This half of a vane air actuator's housing carries the ports and bolts to the machine. Heights are from the mounting face, radii from the shaft axis.

Bracket: 16 h9 spigot, 2 mm below the face; M5 screws on a 42 mm square, from either side; M5 side screws 29 apart at height 4.5, any side.

Inside: chamber Ø35, floor at 11; a ring Ø18 × 1.1 in an H7 seat; a bearing 8 × 16 × 5 ending at 4.7; an O-ring 8 × 1.5 on the shaft.

The other half seats at 27.5, on a Ø45 H7 register 2 deep. Three M5 screws on Ø43, one opposite the ports, hold it and reach to 17; three more M5 threads, midway between them, are for accessories. An O-ring 36 × 0.6 seals the seat.

A 4 mm pin, 12.1 out towards the ports, pushes sideways with 167 N. Two M5 ports feed the bore beside an 11 mm wide stopper. Proof 1.5 MPa; 2,000 a year.

I saw it from 52 mm square 6061-T6 extrusion, so the four sides come with the stock. Bore, floor, seats and the joint's spigot are turned in one chucking, because the bearing must run true to the chamber. Then it is drilled, tapped and matt anodised.

The tight place is the joint face. From the bore to the 5.1 mm screw ways there is 1.45 mm: a rim of 0.35, a groove of 0.8 and a wall of 0.3. The bore's lead-in thins the rim to 0.25 at its top. The groove is 0.45 deep and squeezes the 0.6 cord by 25%.

The pin's seat is 2.9 deep and ends 0.9 above a side bore. About 2.1 of it bears, so 167 / (4 × 2.1) = 20 MPa.

The ports stand 13 apart. Their 2 mm passages therefore begin 5.5 from the centre line, just clear of the stopper. Two corner holes are tapped and two are plain, for screws from either side.

The part in build123d (millimetres):

```python
"""Block half."""

from math import radians, tan
from build123d import *

BODY_D = 50
BODY_L = 47.5
BLOCK_W = 52
BLOCK_H = 17.5
CORNER_D = 69
SEAM_H = 25.5
ANODISE = 0.01  # half of it grows outward
BOSS_D = 15.98 - ANODISE  # locating boss, 16 h9 when anodised
BOSS_H = 2
SHAFT_HOLE_D = 8.2  # too close for the O-ring to creep into
SHAFT_HOLE_SINK_D = 8.7
EDGE = 0.3
RIM_CHAMFER = 0.6
ROOT_R = 0.4
RECESS_D = 41  # in the mounting face
RECESS_INNER_D = 17
RECESS_DEPTH = 0.3
M5_D = 5
M5_PITCH = 0.8
M5_DRILL = 4.2
M5_SINK_D = 5.4
TAP_LEAD = 2.5 * M5_PITCH  # unfinished turns beyond the full thread
TAP_ROOM = 1.3  # drilled beyond the tap's tip
DRILL_POINT = 118
MOUNT_D = 5.5  # ISO 273 medium, for M5
MOUNT_SQUARE = 42
CROSS_SPACING = 29
CROSS_H = 4.5
PLAIN_CORNERS = [(s * MOUNT_SQUARE / 2, s * MOUNT_SQUARE / 2) for s in (-1, 1)]
TAPPED_CORNERS = [(x, -y) for x, y in PLAIN_CORNERS]
PORT_SPACING = 13
PORT_H = 12.5
PORT_THREAD_L = 4.5  # full thread, for M5 gasket fittings with studs to 4 long
PORT_TAP_L = PORT_THREAD_L + TAP_LEAD
PORT_DRILL_L = PORT_TAP_L + TAP_ROOM
PASSAGE_D = 2
BOLT_CIRCLE_D = 43
POCKETS = 6
BODY_THREAD_START = 0.4  # below the seam; above it the hole is clear
BODY_THREAD_L = 9.5  # full thread, from the seam; the screws reach 8.5
BODY_TAP_L = BODY_THREAD_L + TAP_LEAD
BODY_DRILL_L = BODY_TAP_L + TAP_ROOM
BORE_D = 35
CHAMBER_L = 29
BORE_CORNER_R = 1
LEAD_L = 0.5  # lead-ins
LEAD_W = 0.2
BORE_LEAD_W = 0.1  # less than the lips' squeeze, so that they fill it; their round corners lead them in
REGISTER_D = 45  # H7
SPIGOT_D = REGISTER_D - 0.05  # f8
SPIGOT_L = 2  # above the seam
SEAM_GAP = 0.15  # +-0.05: the rims never meet
BODY_GROOVE_D = 36.5  # at its middle; the squeezed ring lies against the outer wall
BODY_GROOVE_W = 0.8
BODY_GROOVE_DEPTH = 0.45
SCREW_WAY_D = 5.1  # through the spigot, in line with the thread; close, to spare the groove's wall
BACKUP_SEAT_D = 18  # H7
BACKUP_T = 1.1  # ground, flush with the floor within 0.02
BEARING_OD = 16
BEARING_W = 5
SEAT_D = BEARING_OD - 0.005  # K7: a tighter seat would take up the thin bearing's own play
RELIEF_D = 14  # clears the inner ring
RELIEF_DEPTH = 0.2  # on both sides of the inner ring
SHAFT_RING_ID = 8
SHAFT_RING_CORD = 1.5
GLAND_D = 10.5  # H8, squeezes the cord 16%
GLAND_L = 2.2  # from the bearing
GLAND_MOUTH_D = SHAFT_RING_ID + 2 * SHAFT_RING_CORD + 0.3  # wider than the free ring
RING_LEAD_L = 0.7  # 30 degree cones at the gland's mouth and the shaft's tips
PIN_D = 4  # ISO 8734, hardened; a thinner one bends and overloads the ends of the stopper's hole
PIN_X = 12.1  # from the axis, midway between the bearing's seat and the groove in the stopper's back
PIN_PRESS_D = PIN_D - 0.02  # reamed in the block half
PIN_DEPTH_BLOCK = 2.9  # stays clear of the cross hole
PIN_DRILL_D = PIN_D - 0.1
REAM_SHORT = 0.5  # the end of each seat stays as drilled, round the pin's chamfer
FLOOR = CHAMBER_L / 2
BEARING_FACE = FLOOR + BACKUP_T + RELIEF_DEPTH
SEAT_END = BEARING_FACE + BEARING_W
GLAND_END = SEAT_END + GLAND_L
UP = (Align.CENTER, Align.CENTER, Align.MIN)
DOWN = (Align.CENTER, Align.CENTER, Align.MAX)


def corners(sketch, *points):
    """The sketch's vertices at these points."""
    return [sketch.vertices().sort_by_distance((*point, 0))[0] for point in points]


def point_length(d, angle=DRILL_POINT):
    """Length of a drill's or countersink's cone, up to diameter d."""
    return d / 2 / tan(radians(angle / 2))


def blind_hole(mouth, d, depth):
    """A cutter along -z: the (r, z) points of its mouth, then a drilling with its point."""
    with BuildPart() as hole:
        with BuildSketch(Plane.XZ):
            Polygon((0, 0), *mouth, (d / 2, -depth), (0, -depth - point_length(d)), align=None)
        revolve(axis=Axis.Z)
    return hole.part


def tapped_hole(thread_l, drill_l):
    return blind_hole([(M5_D / 2, 0), (M5_D / 2, -thread_l), (M5_DRILL / 2, -thread_l)], M5_DRILL, drill_l)


def pin_seat(d, depth):
    """A cutter along -z: a reamed, flat-bottomed hole with a lead-in."""
    with BuildPart() as hole:
        Cylinder(PIN_DRILL_D / 2, depth, align=DOWN)
        Cylinder(d / 2, depth - REAM_SHORT, align=DOWN)
        Cone(d / 2, d / 2 + EDGE, EDGE, align=DOWN)
    return hole.part


def seats():
    """(r, distance from the seam) from the floor down the seats of back-up ring, bearing and O-ring."""
    return [
        (BACKUP_SEAT_D / 2, FLOOR),  # no chamfer under the lips: the ring has the lead-in
        (BACKUP_SEAT_D / 2, FLOOR + BACKUP_T),
        (SEAT_D / 2 + LEAD_W, FLOOR + BACKUP_T),
        (SEAT_D / 2, FLOOR + BACKUP_T + LEAD_L),
        (SEAT_D / 2, SEAT_END),
        (RELIEF_D / 2, SEAT_END),
        (RELIEF_D / 2, SEAT_END + RELIEF_DEPTH),
        (GLAND_MOUTH_D / 2, SEAT_END + RELIEF_DEPTH),
        (GLAND_D / 2, SEAT_END + RELIEF_DEPTH + RING_LEAD_L),
        (GLAND_D / 2, GLAND_END),
    ]


def inner_wall(length):
    """(r, distance from the seam) of floor, seats, shaft hole and boss, in a half of this length."""
    return [
        (BORE_D / 2, FLOOR),
        *seats(),
        (SHAFT_HOLE_D / 2, GLAND_END),
        (SHAFT_HOLE_D / 2, length + BOSS_H - (SHAFT_HOLE_SINK_D - SHAFT_HOLE_D) / 2),
        (SHAFT_HOLE_SINK_D / 2, length + BOSS_H),
        (BOSS_D / 2 - EDGE, length + BOSS_H),
        (BOSS_D / 2, length + BOSS_H - EDGE),
        (BOSS_D / 2, length),
    ]


body_thread = tapped_hole(BODY_TAP_L, BODY_DRILL_L)
port = tapped_hole(PORT_TAP_L, PORT_DRILL_L)
seat = pin_seat(PIN_PRESS_D, PIN_DEPTH_BLOCK)
port_face = Plane((-BLOCK_W / 2, 0, PORT_H), x_dir=(0, 1, 0), z_dir=(-1, 0, 0))
with BuildPart() as block:
    # Turned shape: corners, collar, spigot, chamber, seats and boss
    with BuildSketch(Plane.XZ) as section:
        Polygon(
            (CORNER_D / 2 - RIM_CHAMFER, 0),
            (CORNER_D / 2, RIM_CHAMFER),
            (CORNER_D / 2, BLOCK_H - RIM_CHAMFER),
            (CORNER_D / 2 - RIM_CHAMFER, BLOCK_H),
            (BODY_D / 2, BLOCK_H),
            (BODY_D / 2, SEAM_H - SEAM_GAP - EDGE),
            (BODY_D / 2 - EDGE, SEAM_H - SEAM_GAP),
            (SPIGOT_D / 2, SEAM_H - SEAM_GAP),
            (SPIGOT_D / 2, SEAM_H + SPIGOT_L - LEAD_L),
            (SPIGOT_D / 2 - EDGE, SEAM_H + SPIGOT_L),
            (BORE_D / 2 + BORE_LEAD_W, SEAM_H + SPIGOT_L),
            (BORE_D / 2, SEAM_H + SPIGOT_L - LEAD_L),
            *[(r, SEAM_H - depth) for r, depth in inner_wall(SEAM_H)],
            align=None,
        )
        fillet(corners(section, (BODY_D / 2, BLOCK_H), (BOSS_D / 2, 0)), ROOT_R)
        fillet(corners(section, (BORE_D / 2, SEAM_H - FLOOR)), BORE_CORNER_R)
    revolve(axis=Axis.Z)
    # Four sides, with broken edges
    with BuildPart(mode=Mode.INTERSECT) as square:
        Box(BLOCK_W, BLOCK_W, BLOCK_H, align=UP)
        chamfer(square.edges().filter_by(Plane.XY), EDGE)
        Cylinder(BLOCK_W / 2 - ROOT_R, 2 * BODY_L)
    # Recess in the mounting face
    with BuildSketch():
        Circle(RECESS_D / 2)
        Circle(RECESS_INNER_D / 2, mode=Mode.SUBTRACT)
    extrude(amount=RECESS_DEPTH, mode=Mode.SUBTRACT)
    # Corner holes, countersunk from both faces
    for z, turn in ((BLOCK_H, 0), (0, 180)):
        with Locations(*[Location((x, y, z), (turn, 0, 0)) for x, y in PLAIN_CORNERS]):
            CounterSinkHole(MOUNT_D / 2, MOUNT_D / 2 + LEAD_W, BLOCK_H, 90)
        with Locations(*[Location((x, y, z), (turn, 0, 0)) for x, y in TAPPED_CORNERS]):
            CounterSinkHole(M5_D / 2, M5_SINK_D / 2, BLOCK_H, 90)
    # Side mounting holes, through both ways, with broken edges
    with PolarLocations(BLOCK_W / 2, 4):
        with Locations(*[Location((0, s * CROSS_SPACING / 2, CROSS_H), (0, 90, 0)) for s in (-1, 1)]):
            CounterSinkHole(MOUNT_D / 2, MOUNT_D / 2 + LEAD_W, BLOCK_W / 2, 90)
    # Ports and their air passages
    with Locations(port_face):
        with GridLocations(PORT_SPACING, 0, 2, 1):
            add(port, mode=Mode.SUBTRACT)
            CounterSinkHole(PASSAGE_D / 2, M5_SINK_D / 2, BLOCK_W / 2 - PIN_X, 90)
    # Threads for the body screws and the accessories
    with Locations((0, 0, SEAM_H)):
        with PolarLocations(BOLT_CIRCLE_D / 2, POCKETS):
            add(body_thread, mode=Mode.SUBTRACT)
    with BuildSketch(Plane.XY.offset(SEAM_H - BODY_THREAD_START)):
        with PolarLocations(BOLT_CIRCLE_D / 2, POCKETS):
            Circle(SCREW_WAY_D / 2)
    extrude(amount=BODY_THREAD_START + SPIGOT_L, mode=Mode.SUBTRACT)
    # Groove for the body O-ring
    with BuildSketch(Plane.XY.offset(SEAM_H + SPIGOT_L)):
        Circle((BODY_GROOVE_D + BODY_GROOVE_W) / 2)
        Circle((BODY_GROOVE_D - BODY_GROOVE_W) / 2, mode=Mode.SUBTRACT)
    extrude(amount=-BODY_GROOVE_DEPTH, mode=Mode.SUBTRACT)
    # Seat of the stopper pin
    with Locations((-PIN_X, 0, SEAM_H - FLOOR)):
        add(seat, mode=Mode.SUBTRACT)

result = block.part
```
